Under the syringe-holding block of a bench pump, the steel deck has a 29 × 26 mm belt opening and two post holes that lead down to the electrics, and this seal must keep spilled water and 70% ethanol away from them at 5 to 40 °C. It sits in a groove in the block's foot, 2.5 mm wide and 0.7 mm deep, whose centre line is a 39 × 85.5 mm rectangle with 3 mm corners, centred across the block and 28.2 mm from its left face. Four M4 screws inside that loop pull the block down until its foot rests firmly on the deck, because the block carries the pump's tilting load; 800 seals are needed a year.

The seal has to close the joint without carrying the block. I make it 1 mm thick for a groove 0.7 mm deep, so it is squeezed by 30% and the block still comes down onto the deck.

That calls for closed-cell foam. The strip is 2 mm wide, a section of 2 × 1 = 2 mm², while the groove offers only 2.5 × 0.7 = 1.75 mm². Foam gives up that volume, but solid rubber of the same size would fill the groove and hold the block off the deck. Closed cells also keep liquid from soaking through.

The width leaves 0.25 mm on each side, so the strip drops into the groove without being stretched or folded. It is die-cut from sheet as one closed frame, 41 × 87.5 mm outside, and therefore has no butt joint where a spill could creep in. Adhesive holds it in the groove while the block is lowered.

The part in build123d (millimetres):

```python
"""Block gasket. Keeps spills on the deck from the openings under the syringe block, which still stands on metal."""

from build123d import *

GASKET = (39, 85.5, 3)
GASKET_X = 28.2
GASKET_W = 2
GASKET_T = 1


def gasket_band(width):
    length, span, r = GASKET
    with BuildSketch() as band:
        with Locations((GASKET_X, 0)):
            RectangleRounded(length + width, span + width, r + width / 2)
            RectangleRounded(length - width, span - width, r - width / 2, mode=Mode.SUBTRACT)
    return band.sketch


band = gasket_band(GASKET_W)
with BuildPart() as gasket:
    extrude(band, -GASKET_T)

result = gasket.part
```
